On a slope mower, heavy leads run from a fixed electrics shelf to a deck that moves up and down by 130 mm. They hang in loops, and this bar holds their upper ends.

- It spans two upright frame hoops of 30 mm square steel tube, with inner faces 732 mm apart, and is fixed to them for good.
- Four cable clips hang from its underside, each on one 4.8 mm tapping screw, 9.5 mm long.
- Clip positions from the machine's middle: 275, 205 and 120 mm to the left, 195 mm to the right.
- Leads and shaking together pull with up to 50 N.
- The clips need a flat face so that they don't turn.
- Damp, with engine vibration.
- 300 a year.

A light load on a long span, with flat seats for the clips, points to small square tube. I take S235 box tube, 20 × 20 × 2, sawn square to 732 mm and welded between the hoops.

With all 50 N at mid-span and no help from the welded ends, the bar bends by 9.2 N m. Its section modulus is about 710 mm³, so the stress is 13 MPa. A thinner bar would carry the load too, but a 20 mm face gives the clips a proper seat.

The tapping screws cut their own thread in the 2 mm wall, so each clip needs only a 3.8 mm hole and no nut inside the tube. The four holes go through the lower wall alone, at the given positions, and are drilled in a jig. That leaves the top closed to dripping water.

The model, in build123d:

```python
"""Cable bar. Holds the leads that hang in loops to the deck. The origin is the bar's middle; z points to the machine's left and x down, so the clips' holes are in the +x face"""

from build123d import *

TAPPING_PILOT = 3.8
RAIL_IN = 366
RAIL_WALL = 2
LID_BAR_W = 20
CLIPS = {"plus": (275, 13), "minus": (205, 13), "generator": (120, 15), "engine": (-195, 15)}
UP = (0, 0, 1)
REAR = (0, 1, 0)
LEFT = (1, 0, 0)
CUT = Mode.SUBTRACT


def at(x, y, z, way=UP, turn=0):
    """A place whose z points along way."""
    return Location(Plane((x, y, z), x_dir=REAR if way[0] else (1, 0, 0), z_dir=way)) * Rot(0, 0, turn)


def tube(w, h, wall):
    """The section of a box tube."""
    with BuildSketch(mode=Mode.PRIVATE) as section:
        RectangleRounded(w, h, wall + 1.5)
        RectangleRounded(w - 2 * wall, h - 2 * wall, 1.5, mode=CUT)
    return section.sketch


def make_lid_bar():
    with BuildPart() as bar:
        extrude(tube(LID_BAR_W, LID_BAR_W, RAIL_WALL), RAIL_IN, both=True)
    return bar.part


with BuildPart() as bar:
    add(make_lid_bar())
    with Locations(*[at(LID_BAR_W / 2, 0, x, LEFT) for x, _ in CLIPS.values()]):
        Hole(TAPPING_PILOT / 2, 2 * RAIL_WALL)

result = bar.part
```
